- The fixed front piece of a robot wrist joint: it ties the joint to its link and seats the output bearing.
- Datum: the front mounting face; depths run rearward, angles from the dowel.
- Link: 50 mm H7 bore with a 2.5 mm lip in front. Eight M2.5 × 8 countersunk screws come through it on a 45 mm circle, the first at 22.5°. A 2.5 × 6 mm dowel on that circle stands out 1.7 mm.
- Crossed roller bearing 30 × 41 × 5 mm, front face at 1 mm. A 36 mm output turns inside.
- A ring with a 40.985 mm spigot presses on the bearing from behind. Its shoulder lies at 8 mm and must not touch this part.
- Four M2.5 tie screws arrive from behind on the 45 mm circle, at 45° and every 90°; their ends reach 4 mm.
- Two 2.5 mm pins come from behind at 90° and 270°, reaching 2.5 mm.
- Loads: 19 N m peak torque, 5 N m of tilt.
- 600 a year.

Everything threads into a narrow rim between the 41 mm bearing bore and the 50 mm outside. A 2.5 mm hole on the 45 mm circle leaves only 0.75 mm of metal toward the bearing, so I choose 7075-T6. At 19 N m each of the eight mounting screws holds 19/0.0225/8 = 106 N by friction, with 5.5 mm of thread engaged.

The part is turned, then drilled. The outside is 49.97 mm, which centres the joint in its link. A 1 mm lip with a 38 mm bore stops the bearing: it meets the outer ring and clears the 36 mm output by 1 mm all round.

The back face lies at 7.75 mm, a quarter of a millimetre short of the pressing ring's shoulder. The tie screws' force therefore goes through the bearing and not past it.

The pin holes are blind, 5.5 mm deep. The dowel is pressed into a reamed hole 4.3 mm deep.

CAD program (FreeCAD, mm):

```python
"""Small bearing housing."""

import math

import FreeCAD as App
import Part
from FreeCAD import Vector

PRESS = 0.02
SLIP = 0.03
LEAD_IN = 0.3
DRILL_POINT = 140
CLAMP_GAP = 0.25  # the clamp ring stays clear of the housing, so the tie screws (1 N m; small, 0.55) squeeze a bearing of any width from 0 to 0.12 under
PILOT = 2  # the length of each pilot in the stack
MOUNT_SCREW = 2.5
MOUNT_COUNT = 8
DOWEL = 2.5
DOWEL_HOLE = 4.3
TIE_COUNT = 4
PIN_BEYOND = 1.5

od = 50
pcd = 45  # mounting threads, tie screws and stack pins
race = (30, 41, 5)  # crossed roller bearing: bore, outside, width
lip = 1  # before it
clamp = 2  # thickness of the ring nut on its inner ring
cup = 11  # length of the flexspline
tie = (2.5, 40)  # screw, length
pin = (2.5, 16)  # the two that carry the circular spline's torque: diameter, length

race_back = -lip - race[2]
ring_front = race_back - PILOT
housing_back = ring_front + CLAMP_GAP
cup_top = race_back - clamp
cup_end = cup_top - cup
spline_back = cup_end + PILOT
pin_front = spline_back - PIN_BEYOND + pin[1]


def sin(degrees):
    return math.sin(math.radians(degrees))


def cos(degrees):
    return math.cos(math.radians(degrees))


def circle_of(diameter, count, start=0.0):
    """Points on a bolt circle."""
    return [(diameter / 2 * cos(start + 360 * k / count), diameter / 2 * sin(start + 360 * k / count)) for k in range(count)]


def chamfered(profile):
    """A turned profile of (diameter, z) or (diameter, z, chamfer) as points in the XZ plane."""
    points, out = [Vector(p[0] / 2, 0, p[1]) for p in profile], []
    for k, (p, given) in enumerate(zip(points, profile)):
        beside = (points[k - 1], points[(k + 1) % len(points)])
        out += [p + (q - p).normalize() * given[2] for q in beside] if len(given) > 2 else [p]
    return out


def turned(profile):
    """The profile revolved about z."""
    points = chamfered(profile)
    face = Part.Face(Part.makePolygon(points + [points[0]]))
    return face.revolve(Vector(0, 0, 0), Vector(0, 0, 1), 360)


def point_of(d):
    return d / 2 / math.tan(math.radians(DRILL_POINT / 2))


def blind(d, depth):
    """A drilled hole, from z = 0 down."""
    return turned([(0, 0), (d, 0), (d, -depth), (0, -depth - point_of(d))])


def reamed(d, depth):
    """A blind reamed hole, from z = 0 down, with the drill's run-out under it."""
    return turned([(0, 0), (d, 0), (d, -depth), (d - 0.2, -depth), (d - 0.2, -depth - 0.6), (0, -depth - 0.6 - point_of(d - 0.2))])


def pierced(profile, *patterns):
    """A turned piece with patterns of through holes (points, diameter)."""
    piece = turned(profile)
    box = piece.BoundBox
    holes = [Part.makeCylinder(d / 2, box.ZLength + 2, Vector(x, y, box.ZMin - 1)) for points, d in patterns for x, y in points]
    return piece.cut(holes)


def bearing_housing_profile():
    back, bore = housing_back, race[1] - 3
    return [(bore, 0, LEAD_IN), (od - SLIP, 0, 2 * LEAD_IN), (od - SLIP, back, LEAD_IN), (race[1], back, LEAD_IN), (race[1], -lip), (bore, -lip)]


mount_circle = circle_of(pcd, MOUNT_COUNT, 180 / MOUNT_COUNT)
tie_circle = circle_of(pcd, TIE_COUNT, 45)
stack_pins = circle_of(pcd, 2, 90)

housing = pierced(bearing_housing_profile(), (mount_circle, MOUNT_SCREW), (tie_circle, tie[0]))
housing = housing.cut(reamed(DOWEL - PRESS, DOWEL_HOLE).translated(Vector(pcd / 2, 0, 0)))

pin_hole = blind(pin[0], pin_front - housing_back + CLAMP_GAP).rotated(Vector(0, 0, 0), Vector(1, 0, 0), 180)
housing = housing.cut([pin_hole.translated(Vector(x, y, housing_back)) for x, y in stack_pins])

result = housing
Part.show(result)
```
